A syringe's needle is clamped by a finger-tightened nut, which is this part. Measure forwards from the shoulder of the fitting that it screws on. The fitting's M5 × 0.5 male thread runs from 1.0 to 3.4 mm, and its shoulder is 9 mm across. With the joint sealed, the front face of the needle's 2.47 mm collar stands at 5.1 mm; the nut pushes on that face and must still have at least 0.5 mm to go before the shoulder. The needle is 0.71 mm thick with a sharp point, and the nut is slid on and off over it. Users twist with up to 150 N mm, sometimes with gloves wet from acetone, which puts up to 230 N on the collar. The yearly need is 10,000.

Fingers must turn it wet, so the nut is a 7.7 mm cap, 5 mm long, with a diamond knurl 0.15 mm deep. It is turned from 303 stainless, which cuts clean threads and stands the solvents.

Its rear face sits 0.9 mm off the shoulder when the joint is sealed, so the push always reaches the collar. The thread is tapped 3.45 mm deep, past the end of the male thread, and a 4.5 mm bore beyond it gives the tap room. About four full turns carry the load.

The floor is 0.8 mm thick. Its 1.4 mm hole clears the needle by 0.34 mm all round, and a countersink opening to 2.0 mm on the inside finds the point. That leaves a ring from 2.0 to 2.47 mm to push the collar: 230 / 1.65 = 139 MPa. Chamfers of 0.25 mm finish the ends of the knurl.

The model, in CadQuery:

```python
"""Nut, built along z: the fitting's shoulder is at z = -1.5, and forwards is -z."""

import cadquery as cq
from math import cos, degrees, pi, radians, sin, tan

THREAD_D = 5
PITCH = 0.5
EDGE = 0.1  # broken edges
NUT_D, NUT_L, NUT_REAR, NUT_CHAMFER = 7.7, 5, -2.4, 0.25
NUT_HOLE = 1.4  # passes over needles up to gauge 18 (ISO 9626, 1.27)
NUT_LEAD = 0.3  # countersink in the floor, which finds the point
NUT_WALL, NUT_TAPPED = 0.8, 3.45
NUT_FRONT = NUT_REAR - NUT_L
NUT_FLOOR = NUT_FRONT + NUT_WALL
KNURL_TEETH, KNURL_HELIX, KNURL_DEPTH = 32, 30, 0.15


def turned(*outline):
    """Revolves an outline of (radius, z) about the axis."""
    return cq.Workplane("XZ").polyline(outline).close().revolve(360, (0, 0, 0), (0, 1, 0))


def make_knurl(hand):
    """One hand of the diamond knurl: a toothed outline, twisted along the nut."""
    teeth = []
    for n in range(2 * KNURL_TEETH):
        r, angle = NUT_D / 2 - KNURL_DEPTH * (n % 2), pi * n / KNURL_TEETH
        teeth.append((r * cos(angle), r * sin(angle)))
    twist = degrees(NUT_L * tan(radians(KNURL_HELIX)) / (NUT_D / 2))
    return (
        cq.Workplane("XY", origin=(0, 0, NUT_FRONT))
        .polyline(teeth)
        .close()
        .twistExtrude(NUT_L, hand * twist)
    )


tapped, core = NUT_REAR - NUT_TAPPED, THREAD_D - PITCH
face = NUT_D / 2 - NUT_CHAMFER

nut = make_knurl(1).intersect(make_knurl(-1).rotate((0, 0, 0), (0, 0, 1), 1))

# chamfers
for z, way in ((NUT_FRONT, 1), (NUT_REAR, -1)):
    nut = nut.cut(turned((face, z), (face + 1, z), (face + 1, z + way)))

nut = nut.cut(
    turned(
        (0, NUT_REAR),
        (THREAD_D / 2 + EDGE, NUT_REAR),
        (THREAD_D / 2, NUT_REAR - EDGE),
        (THREAD_D / 2, tapped),
        (core / 2, tapped),
        (core / 2, NUT_FLOOR),
        (NUT_HOLE / 2 + NUT_LEAD, NUT_FLOOR),
        (NUT_HOLE / 2, NUT_FLOOR - NUT_LEAD),
        (NUT_HOLE / 2, NUT_FRONT),
        (0, NUT_FRONT),
    )
)

result = nut
```
